Please draw the collar that locks an adjustable worm sleeve in its casting and also carries the post of a fine feed. Zero is the worm's axis at the casting's face.

The sleeve's 56 mm shoulder stands 0.2 mm proud of that face, with its centre 1 mm off the worm's axis. Its 44 mm neck comes through the collar and can shift 0.3 mm when adjusted. Two opposite M6 hexagon screws on R34 hold the collar; a spanner must reach them from the side, under a flange that starts 17 mm above the face. The post has a knurled 14.02 mm pin. It stands on R60, 25 degrees from the line of the screws: on one side for one drive, on the other side for the second. At worst it is pushed sideways with 55 N, 138 mm above the collar. Two per table, 60 a year, in coolant splash.

A flat part can serve both drives: turned over, it puts the post on the other side. So it is laser-cut from 8 mm C45 and blackened, with nothing on either face that would prevent turning it.

The 47 mm bore clears the neck by 1.5 mm and leaves 3.5 to 5.5 mm of bearing on the sleeve's eccentric shoulder. Because that shoulder stands proud, the screws pinch it before the collar can touch the casting. At 8 mm thick the collar leaves almost 9 mm under the flange for screw heads and spanner.

The outline is a 60 mm disc with ears of 8 mm radius round the screws and a boss of 12.5 mm radius round the post, joined by tangent webs. The boss leaves 5.5 mm of metal round the 14 mm seat, which is reamed for the press fit. The post's side load brings 55 x 0.138 = 7.6 N m.

The model, in CadQuery:

```python
"""Collar. Clamps the sleeve's shoulder and carries the post; it is turned over for the second drive.

Zero is the worm's axis at the collar's underside, 0.2 mm above the casting's face.
"""

import math
import cadquery as cq

COLLAR_T, COLLAR_D, COLLAR_BORE, COLLAR_SCREW_R, COLLAR_EAR_R, COLLAR_BOSS_R = 8, 60, 47, 34, 8, 12.5
POST_R = 60
POST_PIN_D = 14
POST_ANGLE = 25
CLEARANCE = {3: 3.4, 4: 4.5, 5: 5.5, 6: 6.6, 8: 9}


def polar(r, angle, centre=(0, 0)):
    a = math.radians(angle)
    return (centre[0] + r * math.cos(a), centre[1] + r * math.sin(a))


COLLAR_POST = polar(POST_R, POST_ANGLE)


def collar_outline():
    """The discs and their tangent webs, drawn counterclockwise as one closed wire."""
    body = ((0, 0), COLLAR_D / 2)
    discs = [body, ((COLLAR_SCREW_R, 0), COLLAR_EAR_R), (COLLAR_POST, COLLAR_BOSS_R), body, ((-COLLAR_SCREW_R, 0), COLLAR_EAR_R)]
    count = len(discs)
    tangents = []  # direction from the centres to the tangent points, from each disc to the next
    for k, (a, ra) in enumerate(discs):
        b, rb = discs[(k + 1) % count]
        way = math.degrees(math.atan2(b[1] - a[1], b[0] - a[0]))
        spread = math.degrees(math.acos((ra - rb) / math.dist(a, b)))
        tangents.append(way - spread)

    outline = cq.Workplane("XY").moveTo(*polar(body[1], tangents[0]))
    for k, angle in enumerate(tangents):
        centre, r = discs[(k + 1) % count]
        turn = (tangents[(k + 1) % count] - angle) % 360
        outline = outline.lineTo(*polar(r, angle, centre)).threePointArc(
            polar(r, angle + turn / 2, centre), polar(r, angle + turn, centre)
        )
    return outline.close()


collar = collar_outline().extrude(COLLAR_T)
top = cq.Workplane("XY", origin=(0, 0, COLLAR_T))
bore = top.circle(COLLAR_BORE / 2).extrude(-COLLAR_T)
# screw holes
screw_holes = top.pushPoints([(COLLAR_SCREW_R, 0), (-COLLAR_SCREW_R, 0)]).circle(CLEARANCE[6] / 2).extrude(-COLLAR_T)
# post seat
post_seat = top.pushPoints([COLLAR_POST]).circle(POST_PIN_D / 2).extrude(-COLLAR_T)

result = collar.cut(bore).cut(screw_holes).cut(post_seat)
```
